- Sits under a walking toy's foot and holds two rollers and the spring strip that stops them turning backward.
- Datum: floor below the foot's middle; X toward the heel, Y across, Z up.
- Axles: Ø2, along Y, at X −27 and 29, Z 9. Their ends sit in the foot, whose bosses face each other at Y ±12.7.
- Rollers: Ø18, tread at Y ±2.75; a Ø11 ratchet beside it to Y −7.4; hubs to Y ±11.6.
- Spring strip: 3.6 wide, centred on Y −5.4, fixed by 1.6 mm rivets at X −4 and 7.
- Foot recess: X −37.5 to 39.5, 25.4 wide.
- Stay at least 2 mm above the floor and below Z 14.
- Load: 20 N on a roller.
- 200,000 yearly; household floors, some damp.

Thin walls must hold axles in line and leave room for hubs that reach Y ±11.6. Folded steel does this in 0.6 mm; the 1.1 mm between hub and foot leaves a moulded wall too little once it has its clearances. I stamp the tray from DC01 strip and zinc-plate it against damp.

The floor lies 2.8 mm above the ground. The sides fold up 10 mm, 25 mm apart over the outside, and the ends 5.5 mm, which stiffens the floor and fills the recess lengthwise.

Each roller drops through a window 14.8 mm long. At the floor's upper face the Ø18 roller is 14.1 mm long, so it clears by 0.35 mm at each end. The window widens on one side for the ratchet and the strip's tongue.

The axle holes are Ø2.1. Carrying 20 N, their two edges see 20 / (2 × 2 × 0.6) = 8 MPa, so the thin sheet is no risk there.

The part in CadQuery (millimetres):

```python
"""Roller tray. X and Y are the brief's; Z 0 is the tray's underside, 2.8 mm above the brief's datum."""

import cadquery as cq

ROD_D = 2
AXLE_Y = (-27, 29)
ROLLER_D = 18
ROLLER_W = 5.5
TRAY_HALF, TRAY_Y, TRAY_Z, TRAY_T, TRAY_H = 12.5, (-37, 39), 2.8, 0.6, 10
PAWL_W = 3.6
PAWL_X = 5.4
PAWL_RIVET_Y = (-4, 7)

SMALL_RIVET = 1.6
TRAY_R, TRAY_LIP, TRAY_GAP = 0.6, 5.5, 1.6
TRAY_BEND = TRAY_R + TRAY_T


def channel(plane, start, end, height):
    """The bent sheet's U section, from outer face to outer face, ready to extrude."""
    return (
        plane.moveTo(start, height)
        .lineTo(start, TRAY_BEND)
        .tangentArcPoint((start + TRAY_BEND, 0), relative=False)
        .lineTo(end - TRAY_BEND, 0)
        .tangentArcPoint((end, TRAY_BEND), relative=False)
        .lineTo(end, height)
        .lineTo(end - TRAY_T, height)
        .lineTo(end - TRAY_T, TRAY_BEND)
        .tangentArcPoint((end - TRAY_BEND, TRAY_T), relative=False)
        .lineTo(start + TRAY_BEND, TRAY_T)
        .tangentArcPoint((start + TRAY_T, TRAY_BEND), relative=False)
        .lineTo(start + TRAY_T, height)
        .close()
    )


(toe, heel), flat = TRAY_Y, TRAY_HALF - TRAY_BEND

# Side walls along X, end lips across Y
sides = channel(
    cq.Workplane("YZ", origin=(toe + TRAY_GAP, 0, 0)), -TRAY_HALF, TRAY_HALF, TRAY_H
).extrude(heel - toe - 2 * TRAY_GAP)
lips = channel(cq.Workplane("XZ"), toe, heel, TRAY_LIP).extrude(flat, both=True)

# Openings for the rollers and the pawls
slot_y0, slot_y1 = -PAWL_X - PAWL_W / 2 - 0.6, ROLLER_W / 2 + 0.6
slots = (
    cq.Workplane("XY")
    .pushPoints([(y, (slot_y0 + slot_y1) / 2) for y in AXLE_Y])
    .rect(2 * 7.4, slot_y1 - slot_y0)
    .extrude(TRAY_T)
    .edges("|Z")
    .fillet(0.6)
)

rivet_holes = (
    cq.Workplane("XY")
    .pushPoints([(y, -PAWL_X) for y in PAWL_RIVET_Y])
    .circle((SMALL_RIVET + 0.1) / 2)
    .extrude(TRAY_T)
)

axle_holes = (
    cq.Workplane("XZ")
    .pushPoints([(y, ROLLER_D / 2 - TRAY_Z) for y in AXLE_Y])
    .circle((ROD_D + 0.1) / 2)
    .extrude(20, both=True)
)

result = sides.union(lips).cut(slots).cut(rivet_holes).cut(axle_holes)
```
